- Insulates the copper in one stator slot from the steel core; 72,000 a year.
- Slot, measured from the motor's axis: 5.45 mm wide at radius 61, 7.73 mm wide at radius 74, straight sides, bottom corners of radius 1 mm. The core is 150 mm long with sharp punched ends.
- A separate U-shaped wedge closes the slot, its back at radius 60.55 and its legs 3.8 mm long, inside this part.
- The winding runs from a 480 V drive and is rated class F, 155 °C.
- Wires are pressed in by hand, then everything is impregnated with resin.
- Every tenth of a millimetre here takes room from copper.

Copper space argues for a thin film, hand winding for a tough one. A 0.25 mm class F polyester laminate serves both: film for the voltage, with fleece faces that soak up resin.

A steel rule cuts the blank from strip, and it is folded hot over a form into a U. The folds are 0.75 inside, so 1.0 outside, and fit the slot's corners. The legs follow the slot's sides with 0.02 of play and end at radius 61, under the tooth tips. The wedge's legs then overlap them by about 3.3, which leaves no straight path from wire to steel.

The liner is 156 long. It stands 3 out of the core at each end, so the coils bend clear of the punched edges and the surface path to the core is longer.

CAD program (build123d, mm):

```python
"""Slot liner. Lines the slot up to the tooth tips."""

from math import cos, radians, tan
from build123d import *

SHEET, SHEETS = 0.5, 300                  # in each core; their varnish insulates them from each other
CORE_L = SHEET * SHEETS
SLOTS, TOOTH_W = 36, 5.2
SLOT_PITCH = 360 / SLOTS
SLOT_TOP = 61
SLOT_BOTTOM = 74
FILM_T, FILM_PLAY, FILM_OUT = 0.25, 0.02, 3       # they stand out of the core at both ends
LINER_R = 0.75


def outline(points, plane=Plane.XY):
    """A face through (a, b) points; a third number breaks that corner: a chamfer if positive, a radius if negative."""
    with BuildSketch(plane) as sketch:
        with BuildLine():
            Polyline([p[:2] for p in points], close=True)
        make_face()
        for a, b, size in (p for p in points if len(p) == 3):
            corner = sketch.vertices().sort_by_distance((a, b, 0))[0]
            chamfer(corner, size) if size > 0 else fillet(corner, -size)
    return sketch.sketch


def slot_half_width(x):
    """Teeth have parallel sides, so a slot widens outward."""
    return x * tan(radians(SLOT_PITCH / 2)) - TOOTH_W / 2 / cos(radians(SLOT_PITCH / 2))


FILM_L = CORE_L + 2 * FILM_OUT
LINER_FOLD = (SLOT_BOTTOM - FILM_PLAY, SLOT_TOP, FILM_PLAY, LINER_R)


def folded_film(web, tips, inset, radius):
    """A U for a slot that lies on X: the back of its web and the tips of its legs are at these radii, and its legs run inset from the teeth."""
    def side(depth):
        across, corner = (inset + depth) / cos(radians(SLOT_PITCH / 2)), web + (depth if tips > web else -depth)
        return [(tips, slot_half_width(tips) - across), (corner, slot_half_width(corner) - across, depth - radius - FILM_T)]
    upper = side(FILM_T)[::-1] + side(0)
    with BuildPart() as film:
        extrude(outline(upper + [(p[0], -p[1], *p[2:]) for p in upper[::-1]]), FILM_L, dir=(0, 0, 1))
    return film.part


result = folded_film(*LINER_FOLD)
```
